Pairs of these tie a motorcycle's swingarm to its suspension lever, one on each side.

The pivots are 171 mm apart, each with an M12 bolt. At both ends the part is clamped flat against a face 40 mm from the motorcycle's centre plane, under a bolt flange or washer of up to 24 mm diameter.

Midway between the pivots a swingarm brace reaches 55 mm from the centre plane, over a length of 20 mm. Pass outside it with at least 3 mm to spare, allowing for 2.5 mm of shift along the part.

A hard landing puts 10 kN of tension in each. The bolts hold the ends square. Stones, salt and water hit it directly. With two on every machine, we need 40,000 a year, and one shape should serve both sides.

The brace forces the load path outward, so bending decides everything. I blank and bend the link from 6 mm strap, symmetrical end to end, so that it fits either side.

The bow's inner face rises 20.6 mm at the middle. At the brace's edge, with the shift, it is still 18.6 mm out, 3.6 mm clear. The bend has a 40 mm inner radius.

With the ends held square, about half the bow acts as a lever. At the 22 mm wide waist, 10,000 x 10.3 / 132 + 10,000 / 132 = about 860 MPa. That rules out mild steel. I choose 42CrMo4, hardened after bending and tempered to 42 HRC, which yields near 1200 MPa.

The ends have 17.5 mm radius round 12.2 mm holes. They stay flat for about 16 mm toward the bend, so a 24 mm washer sits fully. A zinc flake coat keeps off rust.

The model, in CadQuery:

```python
"""Link. The origin is at one pivot, on the face that is clamped 40 mm from the motorcycle's centre plane; z points outward."""

from math import cos, radians, tan
import cadquery as cq

LINK_BOLT = (12, 1.25)
BOLT_PLAY = 0.2
LINK_L, LINK_T, LINK_R, LINK_WAIST = 171, 6, 17.5, 22  # a pull of 10 kN puts about 860 MPa in the bow
LINK_FLAT, LINK_ANGLE, KNEE_R, BOW_R = 19, 19, 12, 40
LINK_BOW = (LINK_L / 2 - LINK_FLAT) * tan(radians(LINK_ANGLE))

shift = LINK_T * tan(radians(LINK_ANGLE / 2))
bow_top = LINK_BOW + LINK_T / cos(radians(LINK_ANGLE))

# bent strip, longer and wider than the link
strip = (
    cq.Workplane("XZ")
    .polyline([
        (-2 * LINK_R, 0),
        (LINK_FLAT, 0),
        (LINK_L / 2, LINK_BOW),
        (LINK_L - LINK_FLAT, 0),
        (LINK_L + 2 * LINK_R, 0),
        (LINK_L + 2 * LINK_R, LINK_T),
        (LINK_L - LINK_FLAT + shift, LINK_T),
        (LINK_L / 2, bow_top),
        (LINK_FLAT - shift, LINK_T),
        (-2 * LINK_R, LINK_T),
    ])
    .close()
    .extrude(2 * LINK_R, both=True)
)
for x, z, radius in (
    (LINK_FLAT, 0, KNEE_R + LINK_T),
    (LINK_L - LINK_FLAT, 0, KNEE_R + LINK_T),
    (LINK_L / 2, LINK_BOW, BOW_R),
    (LINK_FLAT - shift, LINK_T, KNEE_R),
    (LINK_L - LINK_FLAT + shift, LINK_T, KNEE_R),
    (LINK_L / 2, bow_top, BOW_R + LINK_T),
):
    strip = strip.edges("|Y").edges(cq.selectors.NearestToPointSelector((x, 0, z))).fillet(radius)

# waisted outline with the bolt holes
outline = (
    cq.Workplane("XY")
    .moveTo(0, LINK_R)
    .threePointArc((LINK_L / 2, LINK_WAIST / 2), (LINK_L, LINK_R))
    .threePointArc((LINK_L + LINK_R, 0), (LINK_L, -LINK_R))
    .threePointArc((LINK_L / 2, -LINK_WAIST / 2), (0, -LINK_R))
    .threePointArc((-LINK_R, 0), (0, LINK_R))
    .close()
    .pushPoints([(0, 0), (LINK_L, 0)])
    .circle((LINK_BOLT[0] + BOLT_PLAY) / 2)
    .extrude(LINK_L)
)

result = strip.intersect(outline)
```
